A robot's turntable may turn just past half a circle either way. This part hangs from the turntable and pushes a swinging finger in the fixed base until a buffer stops the finger.

- Seat: a reamed Ø40 H7 hole, 52 mm deep, opening downward in a Ø72 iron boss, 286 mm from the turning axis. The boss face is the datum.
- Finger: pivots 152 mm below the datum, has an R16 tip centred 130 mm from its pivot, and swings 21.5° each way.
- A fixed boss passes 52 mm below the datum; stay clear of it.
- Load at the drive's peak torque of 12,250 N m: 43 kN sideways, possibly at the very end of the part, with 22 kN upward.
- It must be replaceable after a crash, from below.
- Indoor plant, dust and splashes.
- 400 a year.

The worst case is 43 kN at the free end, so I keep the part short and thick. At full swing the finger's tip centre is 31 mm below the boss face. A 42 mm projection reaches 11 mm past it and still clears the fixed boss by 10 mm.

Bending at the root of a Ø40 pin is 43,000 x 42 / 6,283 = 287 MPa, which tempered 42CrMo4 carries. A plain cylinder is enough, so it is turned and ground, then painted on the 42 mm that stands out, with the seat and the thread masked.

The seated length is 50 mm and the diameter 40.06, a press fit that also resists the upward push. Both ends have a 0.8 mm lead-in. The hole is blind, so a bent pin cannot be driven out from behind. An M20 thread, 24 mm deep in the free end, takes a puller instead.

The model, in build123d:

```python
"""Stop dog, drawn upside down: z = 0 is the boss face, and +z points down to the free end."""

from typing import NamedTuple
from build123d import *

LEAD = 0.8  # lead-in chamfer of seats and shaft ends
REAMING = 0.3  # left in a drilled hole
TIGHT = 0.06  # on a pin or tube that is pressed in
METRIC = {3: (0.5, 3.4, 5.5, 2.5, 6.5), 4: (0.7, 4.5, 7, 3, 8), 5: (0.8, 5.5, 8.5, 4, 10), 6: (1, 6.6, 10, 5, 11), 8: (1.25, 9, 13, 6, 15),
          10: (1.5, 11, 16, 8, 18), 12: (1.75, 13.5, 18, 10, 20), 16: (2, 17.5, 24, 14, 26), 20: (2.5, 22, 30, 17, 33)}
WAYS = {"+X": ((1, 0, 0), (0, 1, 0)), "-X": ((-1, 0, 0), (0, -1, 0)), "+Y": ((0, 1, 0), (1, 0, 0)),
        "-Y": ((0, -1, 0), (1, 0, 0)), "+Z": ((0, 0, 1), (1, 0, 0)), "-Z": ((0, 0, -1), (1, 0, 0))}
CUT = Mode.SUBTRACT


def facing(way, x=0, y=0, z=0):
    """The plane through a point that looks that way."""
    return Plane((x, y, z), x_dir=WAYS[way][1], z_dir=WAYS[way][0])


def spun(points, plane=Plane.XY):
    """A section (radius, height, corner radius if any) revolved about the plane's normal."""
    with BuildPart() as body:
        with BuildSketch(Plane.XZ) as section:
            with BuildLine():
                Polyline(*[p[:2] for p in points], close=True)
            make_face()
            for p in points:
                if len(p) > 2:
                    fillet(section.vertices().sort_by_distance(p[:2])[0], p[2])
        revolve(axis=Axis.Z)
    return plane * body.part


def profile(steps, inside=False):
    """The corners (radius, z) of a turned contour, given as (z, d, z, d, ..., z), with a lead-in at each free edge."""
    side, points = -1 if inside else 1, []
    for k in range(1, len(steps), 2):
        r = steps[k] / 2
        for z, other, way in ((steps[k - 1], k - 2, 1), (steps[k + 1], k + 2, -1)):
            rise = side * (r - steps[other] / 2) if 0 < other < len(steps) else 3 * LEAD
            lead = min(LEAD, rise / 2, (steps[k + 1] - steps[k - 1]) / 4) if r > 5 * inside and rise > 0.4 else 0
            points += [(r - side * lead, z), (r, z + way * lead)][::way] if lead else [(r, z)]
    return points


class Turned(NamedTuple):
    """A round piece along z: its outside and its bore, each as (z, d, z, d, ..., z)."""
    outside: tuple
    bore: tuple = ()

    def solid(self):
        return spun(profile(self.outside) + profile(self.bore or (self.outside[0], 0, self.outside[-1]), True)[::-1])


class Holes(NamedTuple):
    """Like holes drilled into a plane. thread: tapped so deep, at that pitch; sink: a counterbore (d, height) that stands on the plane; flat: without a point."""
    at: Plane
    spots: list
    d: float
    depth: float
    thread: float = 0
    sink: tuple = ()
    reamed: bool = False
    pitch: float = 0
    flat: bool = False

    def drill(self):
        return round(self.d - self.pitch - REAMING * self.reamed, 1)

    def places(self, height=0):
        return [self.at.location * Pos(u, v, height) for u, v in self.spots]

    def solids(self):
        r = self.d / 2
        core = self.drill() / 2
        point = [(0, -self.depth - (0 if self.flat else 0.6 * core)), (core, -self.depth)]
        step = [(core, -self.thread), (r, -self.thread)] if self.thread else [(r, -self.depth)] * self.reamed
        mouth = [(self.sink[0] / 2, 0), (self.sink[0] / 2, self.sink[1]), (0, self.sink[1])] if self.sink else [(0, 0)]
        hole = spun([*point, *step, (r, 0), *mouth])
        return [place * hole for place in self.places()]


CENTRE = [(0, 0)]


def tapped(at, spots, m, thread, fine=0):
    pitch = fine or METRIC[m][0]
    return Holes(at, spots, m, thread + 2.5 * pitch, thread, pitch=pitch)


def machine(cuts):
    """Takes seats, flats and holes out of the piece that is being built."""
    for drilled in (False, True):
        if solids := [solid for cut in cuts.values() if isinstance(cut, Holes) == drilled for solid in cut.solids()]:
            add(solids, mode=CUT)


DOG_SEAT = 50
STOP_PIN_D = 40
J2_PIN_SEAT = 80
J3_PIN_SEAT = 60


def above(z):
    return facing("+Z", z=z)


STOP_DOG, J2_STOP_PIN, J3_STOP_PIN = (Turned((-seat, STOP_PIN_D + TIGHT, out)) for seat, out in ((DOG_SEAT, 42), (J2_PIN_SEAT, 76), (J3_PIN_SEAT, 54)))
DOG_CUTS, J2_PIN_CUTS, J3_PIN_CUTS = ({"puller thread": tapped(above(pin.outside[-1]), CENTRE, 20, 24)} for pin in (STOP_DOG, J2_STOP_PIN, J3_STOP_PIN))
blank = STOP_DOG
cuts = DOG_CUTS

with BuildPart() as piece:
    add(blank.solid())
    machine(cuts or {})

result = piece.part
```
